A camera cradle swings on a fixed tube by two metal brackets. This part is the bearing in each bracket. Distances are from the cradle's middle plane.
- Tube: aluminium, ground to 9.45 mm.
- Bracket: aluminium, 6 mm thick, inner face at 12.5 mm, bore 11.5 mm.
- Next to it stands a fixed clamp, outer face at 9.5 mm. The bush must keep the cradle from sliding sideways against it.
- Motion: 5 to 35 degrees, by hand, now and then; no grease, which would catch dust.
- Load: up to 112 N across the tube.
- Play must be small, as it would show in the picture.
- 300 a year.

Acetal slides dry on aluminium and does not score it, which suits a joint that is moved by hand and must stay free of grease. I turn the bush from bar, with seat and bore in one chucking so that they are concentric.

The seat is 11.59 mm, a 0.09 mm press in the bracket. Pressing closes the bore, so I cut it at 9.6 mm to end at about 9.51. That leaves 0.06 mm on the tube.

A flange, 15 mm across and 2.9 mm thick, lies on the bracket's inner side and fills the 3 mm gap to the clamp but for 0.1 mm. It stops sideways movement. Inside the flange the bore stays a little wider, so I count only the pressed length: 112 / (9.5 x 5.6) = 2.1 MPa, which is low for acetal. Both ends of the bore have a 0.4 mm lead-in, so the bush threads onto the tube without shaving.

The part in CadQuery (millimetres):

```python
"""Pivot bush. z = 0 is the bracket's inner face, 12.5 mm from the cradle's middle plane; z points away from that plane."""

import cadquery as cq

LEAD_IN = 0.4
BRACKET_T = 6
BRACKET_BORE = 11.5
BUSH_BORE, BUSH_PRESS, BUSH_FLANGE_D, BUSH_FLANGE_T = 9.6, 0.09, 15, 2.9  # pressing closes the bore to 9.51


def turned(*profile):
    """A solid of revolution about z through (radius, z) corners."""
    return cq.Workplane("XZ").polyline(profile).close().revolve(360, (0, 0), (0, 1))


def led_in(d, length):
    """The room of a bore from z = 0 up, with a lead-in at each end."""
    r = d / 2
    return turned((0, 0), (r + LEAD_IN, 0), (r, LEAD_IN), (r, length - LEAD_IN), (r + LEAD_IN, length), (0, length))


BUSH_OUTSIDE = [((BRACKET_BORE + BUSH_PRESS) / 2 - 0.3, BRACKET_T), ((BRACKET_BORE + BUSH_PRESS) / 2, BRACKET_T - 0.6), ((BRACKET_BORE + BUSH_PRESS) / 2, 0),
                (BUSH_FLANGE_D / 2, 0), (BUSH_FLANGE_D / 2, -BUSH_FLANGE_T)]

bush = turned(*BUSH_OUTSIDE, (0, -BUSH_FLANGE_T), (0, BRACKET_T)).cut(
    led_in(BUSH_BORE, BRACKET_T + BUSH_FLANGE_T).translate((0, 0, -BUSH_FLANGE_T))
)

result = bush
```
